Air for a chip cooler comes from a frameless fan sunk in a round pocket among the cooler's fins. Please design its rotating part. Heights are in mm above the pocket's floor.

- Pocket: 39 in diameter. Keep at least 0.5 clear of its wall.
- Motor: a steel cup 14.75 in diameter, from 2.4 to 7.7 high, closed at the top. It turns at 5,000 rpm, anticlockwise seen from above.
- Below: the motor's driver board reaches 2.0 within radius 7. Screw heads reach 2.5 between radius 14.4 and 17.6, and a wire hook reaches 2.7 between 12.7 and 14.5.
- Above: nothing may stand higher than 10.3.

Air comes in from above and leaves between the fins all round. The aim is about 4 CFM, in air up to 45 °C. It runs whenever the computer has power. The volume is 20,000 a year.

The impeller is 36.6 mm across, so it nearly fills the pocket and still leaves 1.2 mm to the wall, against the 0.5 mm asked. The tips move at π x 0.0366 x 5,000 / 60 = 9.6 m/s.

The hub is a cup, 17 mm outside and 14.8 mm inside, so it slips over the motor with 0.025 mm for glue all round. Its wall and top are 1.1 mm thick, close to the blades' 0.9 mm, which helps the piece to cool evenly in the mould.

Nine blades push air down into the pocket. They stand at about 60° to the plane of rotation at the hub and about 35° at the tip, because the tip moves faster. Their upper edge leads, and their lower edges rise outwards, clear of the hook and screw heads.

Seen along the axis, no blade covers part of the next. A two-part mould can therefore open straight, without slides. PBT-GF30 V0 keeps the thin blades stiff when warm. The flow has to be tested in the real pocket.

CAD program (CadQuery, mm):

```python
"""Impeller."""

import math

import cadquery as cq

IMPELLER_D, BLADES, BLADE_T, BLADE_CAMBER = 36.6, 9, 0.9, 0.09
HUB_D, HUB_Z, HUB_H, HUB_WALL, HUB_R = 17, 2.4, 6.4, 1.1, 0.4
BLADE_ROWS = [(8, -13, 8, -32, 3.3), (11.5, -13, 8.4, -31.5, 3.6), (15, -9.5, 8.9, -29, 4), (19.5, 1, 9.5, -22, 4.6)]  # radius; angle and z of the leading, then the trailing edge
CUP_D = HUB_D - 2 * HUB_WALL


def blade_chords():
    """For each row of a blade: its upright plane, and the trailing, middle and leading point of its camber line there."""
    for r, lead_angle, lead_z, trail_angle, trail_z in BLADE_ROWS:
        trail, lead = (
            cq.Vector(r * math.cos(math.radians(a)), r * math.sin(math.radians(a)), 0)
            for a in (trail_angle, lead_angle)
        )
        chord = lead - trail
        run, rise = chord.Length, lead_z - trail_z
        middle = (run / 2 - BLADE_CAMBER * rise, trail_z + rise / 2 + BLADE_CAMBER * run)
        yield cq.Plane(trail, chord, chord.cross(cq.Vector(0, 0, 1))), ((0, trail_z), middle, (run, lead_z))


sections = [
    cq.Workplane(plane).moveTo(*trail).threePointArc(middle, lead).offset2D(BLADE_T / 2).val()
    for plane, (trail, middle, lead) in blade_chords()
]
blade = cq.Workplane(obj=cq.Solid.makeLoft(sections)).intersect(
    cq.Workplane("XY").circle(IMPELLER_D / 2).extrude(2 * (HUB_Z + HUB_H))
)

impeller = (
    cq.Workplane("XY", origin=(0, 0, HUB_Z))
    .circle(HUB_D / 2)
    .extrude(HUB_H)
    .faces(">Z")
    .edges()
    .fillet(HUB_R)
)
for i in range(BLADES):
    impeller = impeller.union(blade.rotate((0, 0, 0), (0, 0, 1), i * 360 / BLADES))
impeller = impeller.cut(
    cq.Workplane("XY", origin=(0, 0, HUB_Z)).circle(CUP_D / 2).extrude(HUB_H - HUB_WALL)
)

result = impeller
```
